This is the driven wheel of the first gear stage in a robot's forearm-roll drive. The shaft it sits on has a shoulder; call that zero and count toward the free end.

The shaft is 12 mm across and 13.5 mm long, with a 4 mm key from 0.3 to 12.3 mm and an M5 end thread for a washer 18 mm across. Behind the shoulder, 1 mm away, turns a bearing nut 28 mm across. The driving pinion has 19 straight teeth of module 1 and 20° pressure angle, stands from 1 to 15 mm, and has its axis 30 mm from the shaft's. The housing's round pocket is 44 mm across.

The pinion brings 2 N m, or 6 N m in bursts, reversing, at up to 4460 rpm. The room is closed and greased. Backlash should be about 0.08 mm for the pair. We build 250 drives a year.

With 30 mm between axes and 19 teeth on the pinion, the wheel gets 41. Its tips reach 43 mm, which leaves 0.5 mm to the pocket all round.

The teeth are 12 mm wide and lie from 2 to 14 mm, centred in the pinion's 14 mm. A short hub, 20 mm across and 2 mm long, bridges the rest to the shoulder. The wheel ends 0.5 mm past the shaft, so the end washer clamps it firmly.

Burst torque puts 6 / 0.0095 = 630 N on the teeth and bends them with about 135 MPa. Case-hardened 16MnCr5 bears that with reversals, and its hard skin resists wear at 2070 rpm.

The wheel is turned, broached for the key, hobbed and hardened. Grinding the bore and honing the flanks afterward removes the distortion; each tooth is left 0.04 mm thin, half of the backlash.

CAD program (FreeCAD, mm):

```python
"""J4 spur wheel."""

import math
import FreeCAD as App
import Part
from FreeCAD import Vector

KEYWAY = {4: (2.5, 1.8), 5: (3, 2.3), 6: (3.5, 2.8)}  # DIN 6885: depth in shaft and hub
LEAD_IN = 0.5
Z_AXIS = Vector(0, 0, 1)


def polar(r, angle):
    return r * math.cos(math.radians(angle)), r * math.sin(math.radians(angle))


# A keyed spur gear. Its hub's end lies on z = 0, its teeth toward -z.
module, teeth, width, length, hub_d, bore, key = 1, 41, 12, 14, 20, 12, 4
BACKLASH = 0.04  # modules off the honed teeth of each spur gear


def turned(profile):
    """A revolve of a profile (diameter, z) about the z axis."""
    points = [Vector(d / 2, 0, z) for d, z in profile]
    half = Part.Face(Part.makePolygon(points + points[:1]))
    return half.revolve(Vector(0, 0, 0), Z_AXIS, 360)


def broken(profile, size=LEAD_IN):
    """A turned profile with a chamfer on each square outside corner."""
    points = [Vector(d / 2, z, 0) for d, z in profile]
    side = sum(a.cross(b).z for a, b in zip(points, points[1:] + points[:1]))
    corners = []
    for k, point in enumerate(points):
        a, b = point - points[k - 1], points[(k + 1) % len(points)] - point
        if a.cross(b).z * side > 0 and min(a.Length, b.Length) > 2.4 * size:
            corners += [point - a * (size / a.Length), point + b * (size / b.Length)]
        else:
            corners.append(point)
    return [(2 * p.x, p.y) for p in corners]


def half_tooth(module, teeth, r, backlash):
    """Half the angle that a 20 degree involute tooth spans at a radius."""
    pitch = module * teeth / 2
    base = pitch * math.cos(math.radians(20))
    at_pitch, at_r = (math.acos(min(base / radius, 1)) for radius in (pitch, r))
    return math.degrees((math.pi * module / 2 - backlash) / (2 * pitch) + math.tan(at_pitch) - at_pitch - math.tan(at_r) + at_r)


def hob(z0):
    """The gaps between the gear's teeth, from z0 up."""
    pitch, step = module * teeth / 2, 360 / teeth
    root, tip = pitch - 1.25 * module, pitch + 1.1 * module
    foot = max(pitch * math.cos(math.radians(20)), root + 0.2 * module)
    flank = [polar(r, step / 2 - half_tooth(module, teeth, r, BACKLASH * module)) for r in (root, foot, pitch, tip)]
    left = [Vector(x, y, z0) for x, y in flank]
    right = [Vector(x, -y, z0) for x, y in flank]
    end = Vector(tip + 1, 0, z0)
    gap = Part.Wire([
        Part.LineSegment(left[0], left[1]).toShape(),
        Part.Arc(*left[1:]).toShape(),
        Part.LineSegment(left[3], end).toShape(),
        Part.LineSegment(end, right[3]).toShape(),
        Part.Arc(right[3], right[2], right[1]).toShape(),
        Part.LineSegment(right[1], right[0]).toShape(),
        Part.LineSegment(right[0], left[0]).toShape(),
    ])
    cut = Part.Face(gap).extrude(Vector(0, 0, width))
    return [cut.rotated(Vector(0, 0, 0), Z_AXIS, step * (k + 0.5)) for k in range(teeth)]


def keyway(bore, key, z0, z1):
    return Part.makeBox(bore / 2 + KEYWAY[key][1], key, z1 - z0, Vector(0, -key / 2, z0))


tip_d = module * (teeth + 2)

spur_blank = turned(broken([
    (tip_d, -length),
    (tip_d, width - length),
    (hub_d, width - length),
    (hub_d, 0),
    (bore, 0),
    (bore, -length),
]))
# the seam of the revolve goes into a gap, so that it splits no tooth
spur_blank = spur_blank.rotated(Vector(0, 0, 0), Z_AXIS, 180 / teeth)

piece = spur_blank.cut(hob(-length))
piece = piece.cut(keyway(bore, key, -length, 0))

result = piece
Part.show(result)
```
